A motor drive's transistors sit on a round board behind a brake, and their heat, about 10 W, has to reach the aluminium motor cap in front of that brake. Measure from the cap's rear face on the motor's axis. The board's face is 31.6 mm behind it, and the hot patch covers x = -29 to 9 and y = 19 to 33; a soft pad there is squeezed to 1 mm. In between lie the brake, 100 mm across and 18 mm long, and a sensor board of 83 mm that ends at 26.6 mm. The cap offers M3 threads at (2, 53.2) and (-22, 48.4). Everything must pass a 144 mm bore on assembly. Yearly need: 1,600.

The heat has to go round the brake, so the part is an angle: a shelf under the hot patch and a wall down to the cap. It is milled from 6061-T6, which conducts well.

Only 5 mm separates the two boards. The pad takes 1 mm and the shelf 2.5 mm, which leaves 1.5 mm of air to the sensor board. The wall follows the brake at 50.5 mm radius, 0.5 mm clear, and is 6.5 mm thick. Its outer radius of 57 mm passes the bore easily.

The shelf costs about 0.0235 / (167 × 95e-6) = 1.5 K/W and the wall 0.65 K/W, so 10 W raises the shelf by about 21 K over the cap. The thin shelf is the bottleneck, and the gap between the boards sets it.

Two long M3 screws run through the wall. Their heads sink 1.5 mm into its end.

CAD program (CadQuery, mm):

```python
"""Large heat sink. A shelf under the bridge's transistors, on a wall that leads their heat past the brake into the bearing cap.
The cap's rear face lies at z = -127.5 here, not at 0; the brake and the boards follow toward -z."""

import math
import cadquery as cq

BOARD = 1.6
CLEAR = {2.5: 2.9, 3: 3.4, 4: 4.5, 5: 5.5, 6: 6.6, 8: 9, 10: 11}
CAP_PILOT = 2
BOARD_GAP = 5
SINK_X, SINK_Y, SINK_WALL, SINK_SHELF, SINK_SCREWS, SINK_WELL, SINK_RELIEF, GAP_PAD = (-29, 9), 19, 6.5, 2.5, (2, -22), 1.5, 2.5, 1

board = 88
hub_back = 12
cup = (104, 53, 64, 12)  # outside, length, boss, boss thickness
wall = 16
stator = (115, 74, 25, 6)  # outside, bore, stack, end turns
cap = 6
brake = (100, 18, 10)  # outside, width, screw seat

gear_back = -hub_back - cup[1]
wall_back = gear_back - wall
stack_front = wall_back - stator[3] - 1
stack_back = stack_front - stator[2]
housing_back = stack_back - stator[3] - CAP_PILOT - 0.5
cap_back = housing_back - cap
post = brake[1] + 7
encoder_board = cap_back - post
drive_board = encoder_board - BOARD - BOARD_GAP
sink_bore = max(brake[0], board - 2 * SINK_RELIEF) + 1
sink_back = drive_board + GAP_PAD
sink_screws = [(x, math.sqrt((sink_bore / 2 + 2.7) ** 2 - x * x)) for x in SINK_SCREWS]
height = cap_back - sink_back

back = cq.Workplane("XY", origin=(0, 0, sink_back))

block = (
    cq.Workplane("XY")
    .box(SINK_X[1] - SINK_X[0], sink_bore, height, centered=False)
    .translate((SINK_X[0], SINK_Y, sink_back))
)
bore = (
    cq.Workplane("XY", origin=(0, 0, sink_back + SINK_SHELF))
    .circle(sink_bore / 2)
    .extrude(height)
)

result = (
    cq.Workplane("XY", origin=(0, 0, sink_back))
    .circle(sink_bore / 2 + SINK_WALL)
    .extrude(height)
    .intersect(block)
    .edges("|Z")
    .fillet(1)
    .cut(bore)
    .cut(back.pushPoints(sink_screws).circle(CLEAR[3] / 2).extrude(height))
    .cut(back.pushPoints(sink_screws).circle(6 / 2).extrude(SINK_WELL))
)
```
